Fourteen arc magnets have to be bonded evenly inside a motor's steel ring, and nothing yet sets their place. Design the piece that does it.

Take the magnets' upper ends as z = 0. The steel ring has a 26 mm bore. The magnets are 1.2 thick, 9 high and span 19 degrees each, at equal pitch, with their inner faces at radius 11.8. The motor's top cover closes the ring at z = 3. The stator's core, 23 across, stands still inside the magnets and ends at z = -0.5; its windings, 21 across, reach z = 1.4. Nothing may touch them.

The rotor turns at 8,300 rpm. The steel ring takes the magnets' outward pull, so your part carries only itself. It stays in the motor for good, must not disturb the magnetic field, and should offer a surface for balancing putty. Annual quantity is 160,000.

The piece is a stop and a spacer in one, and must be non-magnetic. Nylon moulds well in such thin sections, so it is PA6, injection moulded.

A ring 3 mm high fills the space between magnets and cover, so the magnets are simply pushed up against it. It is 25.92 mm across, which leaves a film for adhesive in the 26 mm bore. Its wall is about 1 mm, and it takes the putty.

Fourteen fingers hang from it. The gap between magnets is 25.7 - 19 = 6.7 degrees, or 1.38 mm at the inner radius. The fingers are 1.3 mm wide at the root and 1.1 mm at the tip, so magnets slide in easily and end up centred. At 4 mm they guide less than half the magnet's height, which is enough to set it.

Two flats lie 0.5 mm clear of the steel ring. The mould's gate sits on one, so its stub cannot hold the ring off.

The model, in CadQuery:

```python
"""Magnet cage. A ring from z = 0 up to the bell, and a finger below it for each gap between the magnets."""

import math
import cadquery as cq

STATOR_D = 23
STATOR_H = 8
STATOR_Z = 13
AIR_GAP = 0.3
MAGNETS = 14
MAGNET_T = 1.2
MAGNET_H = 9
MAGNET_Z, FINGER, FINGER_H = STATOR_Z + (STATOR_H - MAGNET_H) / 2, 1.3, 4  # the cage stops the magnets, and its fingers space them
CAN_D = 28
CAN_BORE = STATOR_D + 2 * (AIR_GAP + MAGNET_T)
CAN_TOP = 26.3
BELL_SPIGOT = 1.8
CAGE_H, CAGE_FLAT, CAGE_WALL = CAN_TOP - BELL_SPIGOT - MAGNET_Z - MAGNET_H, CAN_BORE / 2 - 0.5, 1  # the gate's vestige stands on one of two flats, clear of the flux ring
BOND = 0.04

inner, outer = STATOR_D / 2 + AIR_GAP + 0.1, (CAN_BORE - 2 * BOND) / 2
tip = FINGER / 2 - 0.1
root = tip + FINGER_H * math.tan(math.radians(1.4))
lean = FINGER_H * math.tan(math.radians(1.5))

# fingers, drafted on their sides and on their round faces
finger = (
    cq.Workplane("YZ", origin=(inner - 1, 0, 0))
    .polyline([(-tip, -FINGER_H), (tip, -FINGER_H), (root, 0), (-root, 0)])
    .close()
    .extrude(outer - inner + 2)
)
fingers = (
    cq.Workplane("XY")
    .polarArray(0, 180 / MAGNETS, 360, MAGNETS)
    .eachpoint(lambda loc: finger.val().moved(loc))
)
sleeve = (
    cq.Workplane("XZ")
    .polyline([(inner, 0), (outer, 0), (outer - lean, -FINGER_H), (inner + lean, -FINGER_H)])
    .close()
    .revolve(360, (0, 0, 0), (0, 1, 0))
)

# ring, with a bore that leaves a wall behind each flat
bore = (
    cq.Workplane("XY")
    .circle(inner)
    .extrude(CAGE_H)
    .intersect(cq.Workplane("XY").box(2 * (CAGE_FLAT - CAGE_WALL), 2 * CAN_D, 4 * CAGE_H))
)
ring = cq.Workplane("XY").circle(outer).extrude(CAGE_H).cut(bore)

# the two flats, upright on the ring and drafted on the fingers
flats = (
    cq.Workplane("XZ")
    .polyline([
        (-CAGE_FLAT, CAGE_H),
        (CAGE_FLAT, CAGE_H),
        (CAGE_FLAT, 0),
        (CAGE_FLAT - lean, -FINGER_H),
        (lean - CAGE_FLAT, -FINGER_H),
        (-CAGE_FLAT, 0),
    ])
    .close()
    .extrude(CAN_D, both=True)
)

result = ring.union(sleeve.intersect(fingers)).intersect(flats)
```
